- Job: half the split shell of a KF40 vacuum butterfly valve. Two identical halves meet face to face; 6,000 a year.
- Datums: joint face, pipe axis, and stem axis lying in the joint face.
- Outer end: KF40, 55 mm outside, 3 mm rim, 15° back, recess 41.2 x 2.5 mm, at most 32 mm from the joint. A clamp needs 8.5 mm behind the flange face.
- Rubber seat, free size: 52 mm outside, 35 mm bore, sides 10 mm from the joint, lips between 42 and 52 mm diameter standing to 12.1 mm. It needs 10 to 20% squeeze.
- Disc sweeps a 35.6 mm sphere.
- Stem bushes: 14 mm, ending 36.5 mm from the pipe axis; flanges 17 mm, from 24 to 28 mm.
- Handle housing: sits 40.5 mm above the pipe axis, straddling 20 mm across both halves; its legs reach down to 34 mm.
- Vacuum or 10 bar inside, -30 to 150 °C, air and nitrogen.

The flange and seat fix most of the inside. I choose 304, forged and then turned and milled, because a neck behind an 85 mm plate wastes most of a bar.

- **Pocket:** 8.8 mm deep, so two halves squeeze the 20 mm seat by 2.4 mm, or 12%. A groove ending 11.5 mm from the joint clamps the lip.
- **Undercut:** 55.6 mm across, for rubber displaced by clamping and heat.
- **Bore:** 35 mm. Its rounded inner edge stays about 2 mm outside the disc's sphere.
- **Neck:** 38.1 mm outside. At 10 bar its hoop stress is 1 x 17.5 / 1.55 = 11 MPa.
- **Stem channel:** 14 mm, with a square shoulder 28 mm out for the bush's flange.
- **Plate:** 10 mm thick, with four 6.6 mm bolt holes on a 74 mm circle. The 61 mm boss behind it stays 3.5 mm below the housing's legs.
- **Dowel holes:** one 3.98 mm and one 4.03 mm, so that a turned-over twin puts tight opposite free.

The model, in CadQuery:

```python
"""Body half. Pipe along z, joint face at z = 0, stem toward +y."""

from math import radians, tan
import cadquery as cq

KF_D, KF_RIM, KF_TAPER = 55, 3, 15
RECESS_D, RECESS_DEEP = 41.2, 2.5
BODY_D, PLATE_T, HALF_L = 85, 10, 29
BOSS_D, BOSS_TOP, BOSS_EDGE, ROOT_R = 61, 14, 0.6, 0.5
BORE_D, BORE_R, EDGE = 35, 1, 0.3
NECK_D, NECK_R = 38.1, 2
POCKET_D, POCKET_DEEP = 52, 8.8
SWELL_D, SWELL_FROM, SWELL_TO = 55.6, 2.5, 8  # it vents along the bushes
GROOVE_D, GROOVE_DEEP = 42, 11.5  # inner wall and floor of the groove for the seat's lip
LAND_R, GROOVE_R = 1, 0.8
NOTCH_W, NOTCH_DEEP, CORNER_R = 22, 8.6, 2.5
BOLT_CIRCLE, BOLT_HOLE, BOLTS, BOLT_START = 74, 6.6, 4, 45
DOWEL_AT, DOWEL_DEEP = 36, 6
DOWEL_HOLES = ((DOWEL_AT, 3.98), (-DOWEL_AT, 4.03))  # tight for the half's own dowel, free for the other's
RIM_BACK = HALF_L - KF_RIM
NECK_TOP = RIM_BACK - (KF_D - NECK_D) / 2 * tan(radians(KF_TAPER))
FLAT_Z = 40.5
BUSH_D = 14
BUSH_Z = 24
FLANGE_L = 4
NOTCH_Z = BUSH_Z + FLANGE_L


def corners(sketch, *points):
    """The corners of a sketch that lie at the given points."""
    return sketch.reset().vertices().filter(
        lambda v: any((v.Center() - cq.Vector(*p)).Length < 1e-3 for p in points)
    )


bore, rim, boss, neck, flange, recess, pocket = (d / 2 for d in (BORE_D, BODY_D, BOSS_D, NECK_D, KF_D, RECESS_D, POCKET_D))
floor, groove, swell = HALF_L - RECESS_DEEP, GROOVE_D / 2, SWELL_D / 2

outline = [
    (pocket, 0), (rim, 0), (rim, PLATE_T), (boss, PLATE_T), (boss, BOSS_TOP), (neck, BOSS_TOP), (neck, NECK_TOP),
    (flange, RIM_BACK), (flange, HALF_L), (recess, HALF_L), (recess, floor), (bore, floor), (bore, POCKET_DEEP),
    (groove, POCKET_DEEP), (groove, GROOVE_DEEP), (pocket, GROOVE_DEEP),
    (pocket, SWELL_TO), (swell, SWELL_TO), (swell, SWELL_FROM), (pocket, SWELL_FROM),
]
s = cq.Sketch().face(cq.Wire.makePolygon([cq.Vector(*p) for p in outline], close=True))
s = corners(s, (neck, BOSS_TOP), (neck, NECK_TOP)).fillet(NECK_R)
s = corners(s, (boss, PLATE_T), (bore, POCKET_DEEP), (pocket, SWELL_FROM), (pocket, SWELL_TO)).fillet(ROOT_R)
s = corners(s, (bore, floor)).fillet(BORE_R)
s = corners(s, (groove, POCKET_DEEP)).fillet(LAND_R)
s = corners(s, (groove, GROOVE_DEEP), (pocket, GROOVE_DEEP)).fillet(GROOVE_R)
s = corners(s, (boss, BOSS_TOP), (pocket, 0)).chamfer(BOSS_EDGE)
s = corners(s, (rim, 0), (rim, PLATE_T), (flange, HALF_L), (recess, HALF_L)).chamfer(EDGE)
half = cq.Workplane("XZ").placeSketch(s.reset()).revolve(360, (0, 0, 0), (0, 1, 0))

# Stem channel, and a square shoulder for each bush's flange
half = half.cut(cq.Workplane("XZ").circle(BUSH_D / 2).extrude(BODY_D, both=True))
half = half.cut(
    cq.Workplane("XY")
    .box(NOTCH_W, 2 * NOTCH_Z, NOTCH_DEEP, centered=(True, True, False))
    .edges("|Z")
    .fillet(CORNER_R)
)
for x, d in DOWEL_HOLES:
    half = half.cut(cq.Workplane("XY").center(x, 0).circle(d / 2).extrude(DOWEL_DEEP))
half = half.cut(
    cq.Workplane("XY")
    .polarArray(BOLT_CIRCLE / 2, BOLT_START, 360, BOLTS)
    .circle(BOLT_HOLE / 2)
    .extrude(HALF_L)
)

# Flat under the housing
half = half.cut(
    cq.Workplane("XY", origin=(0, FLAT_Z, 0)).box(BODY_D, BODY_D, BODY_D, centered=(True, False, True))
)

result = half
```
